- Drives the toothed belt of a welding robot's last axis from a small servomotor.
- Belt: 3 mm pitch, round teeth, 9 wide. This end has 24 teeth. The driven pulley keeps the belt from running off outward; here it must be kept from running inward.
- Distances from the motor's face: shaft shoulder 4, middle of the belt 25.5, shaft end 30, inside of the cover 36.5.
- Shaft: 11 across, 4 mm key, M4 thread in its end. A washer, 15 across and 1.2 thick, goes under a low screw head of 2.2.
- Torque 1.9 N m at most, reversing; about 3,000 rpm.
- Dry, closed room. 2,000 a year.

Low inertia matters on a motor that reverses constantly, and the load is small, so I choose 6061-T6, turned.

The belt runs far out on the shaft. A hub of 20 therefore reaches from the shoulder to a single flange, 26 across and 1 thick, which stops the belt on its inner side. The toothed face is 10 wide for a 9 belt. The outer side stays open, as the driven pulley guides there, and the cutter can enter the 24 grooves from that end.

A collar of 16, 1 long, takes the washer. The whole piece is 27.5 long and ends 1.5 past the shaft, so the screw pulls the hub against the shoulder. Screw and washer then end 34.9 from the motor, 1.6 inside the cover.

Over the keyway's corners 2.3 mm of metal remain under the grooves. The key carries 1.9 / 0.0055 = 345 N.

The model, in CadQuery:

```python
"""Twist motor pulley.

z = 0 is the hub's end on the shaft's shoulder, 4 from the motor's face; z runs toward the shaft's end.
The levels below (belt 84.5, pulley's end 90.5) count from the arm's middle, where the motor's face lies at 59.
"""

import math
import cadquery as cq

KEYWAY_DEPTH = {3: 1.4, 4: 1.8, 5: 2.3, 6: 2.8}
MOTOR_SPIGOT, MOTOR_SHAFT, MOTOR_KEY = 3, 11, 4
END_WASHER = (15, 4.3, 1.2)  # the washer under each pulley's M4 screw: outside, bore, thickness
MOTOR_PLATE_SEAT = 69
BELT_PITCH, BELT_LAND, BELT_GROOVE, BELT_DEPTH = 3, 0.38, 2, 1.2  # high-torque 3GT
BELT_WIDTH, BELT_LEVEL = 9, 84.5
MOTOR_SPACER_THICKNESS = 10
WRIST_MOTOR_SEAT = MOTOR_PLATE_SEAT - MOTOR_SPACER_THICKNESS
PULLEY_END, PULLEY_HUB = 90.5, 20
MOTOR_PULLEY_LEVEL = WRIST_MOTOR_SEAT + MOTOR_SPIGOT + 1

count = 24
d = BELT_PITCH * count / math.pi - 2 * BELT_LAND
flange = round(d + 4)
face = BELT_WIDTH + 1
hub = BELT_LEVEL - face / 2 - MOTOR_PULLEY_LEVEL  # the length up to the teeth
length = PULLEY_END - MOTOR_PULLEY_LEVEL
edge = 0.2

top = d / 2
hub_r, flange_r, end_r, bore_r = PULLEY_HUB / 2, flange / 2, (END_WASHER[0] + 1) / 2, MOTOR_SHAFT / 2

# Corners (radius, z) of the turned steps, with a chamfer on every edge that stands out
section = [
    (hub_r - edge, 0),
    (hub_r, edge),
    (hub_r, hub - 1),
    (flange_r - edge, hub - 1),
    (flange_r, hub - 1 + edge),
    (flange_r, hub - edge),
    (flange_r - edge, hub),
    (top, hub),
    (top, hub + face - edge),
    (top - edge, hub + face),
    (end_r, hub + face),
    (end_r, length - edge),
    (end_r - edge, length),
    (bore_r + edge, length),
    (bore_r, length - edge),
    (bore_r, edge),
    (bore_r + edge, 0),
]
wheel = cq.Workplane("XZ").polyline(section).close().revolve(360, (0, 0, 0), (0, 1, 0))

# Belt grooves
grooves = (
    cq.Workplane("XY", origin=(0, 0, hub))
    .polarArray(top - BELT_DEPTH + BELT_GROOVE, 0, 360, count)
    .slot2D(2 * BELT_GROOVE, BELT_GROOVE)
    .extrude(face)
)

# DIN 6885 keyway on +x
keyway = cq.Workplane("XY").box(
    bore_r + KEYWAY_DEPTH[MOTOR_KEY], MOTOR_KEY, length, centered=(False, True, False)
)

result = wheel.cut(grooves).cut(keyway)
```
